Down the middle of a coffin lid's head section runs a strip that joins two cross rails and holds a panel on each side. We build 150 a year.

The rails are 452 mm apart and 22 mm thick, flush with the strip on both faces. The panels are wood, 8 mm thick, at mid-thickness. Their near edges stand 33.5 mm to each side of the centre line, and at least 10 mm of each should be covered. Leave a few millimetres beyond the edges so that the panels never bottom.

Treat the strip as the seat: 1,000 N at its middle, with only the rails to support it.

The load comes first: 1,000 N × 452 mm / 4 = 113 Nm. A pine strip 89 mm wide and 22 mm thick sees about 16 MPa, which sound pine can take. The grooves hardly matter here because they lie at mid-thickness, where bending stress is lowest.

That width puts the strip's edges 44.5 mm from the centre line and covers 11 mm of each panel. The grooves are 8.4 mm wide and 14 mm deep, so 3 mm stays free beyond the panel. They run from end to end and can be cut in a plain pass.

Two 10 mm dowels at each end, 16 mm to either side of the middle, stop the strip from twisting in its joint. 9.5 mm of wood remains between each hole and the groove beside it.

The part in OpenSCAD (millimetres):

```openscad
// Short centre strip.

$fn = 96;

HEAD_LENGTH = 610;
HEAD_RAIL = 82;
PANEL_PLAY = 0.4;
GROOVE = 14;
DOWEL_D = 10;
BORE = 21;
MID_DOWELS = [-16, 16];  // from the middle of the strip
LID_T = 22;
LID_PANEL_T = 8;
LID_END_W = 76;
STRIP_W = 89;

width = STRIP_W;
length = HEAD_LENGTH - HEAD_RAIL - LID_END_W;
thick = LID_T;
panel = LID_PANEL_T;

eps = 0.01;

module grooves() {
    for (x = [-width / 2, width / 2])
        translate([x, 0, 0])
            cube([2 * GROOVE, length + 2 * eps, panel + PANEL_PLAY], center = true);
}

module dowel_holes() {
    for (end = [0, 180], x = MID_DOWELS)
        rotate([0, 0, end])
            translate([x, length / 2 - BORE, 0])
                rotate([-90, 0, 0])
                    cylinder(d = DOWEL_D, h = BORE + eps);
}

difference() {
    cube([width, length, thick], center = true);
    grooves();
    dowel_holes();
}
```
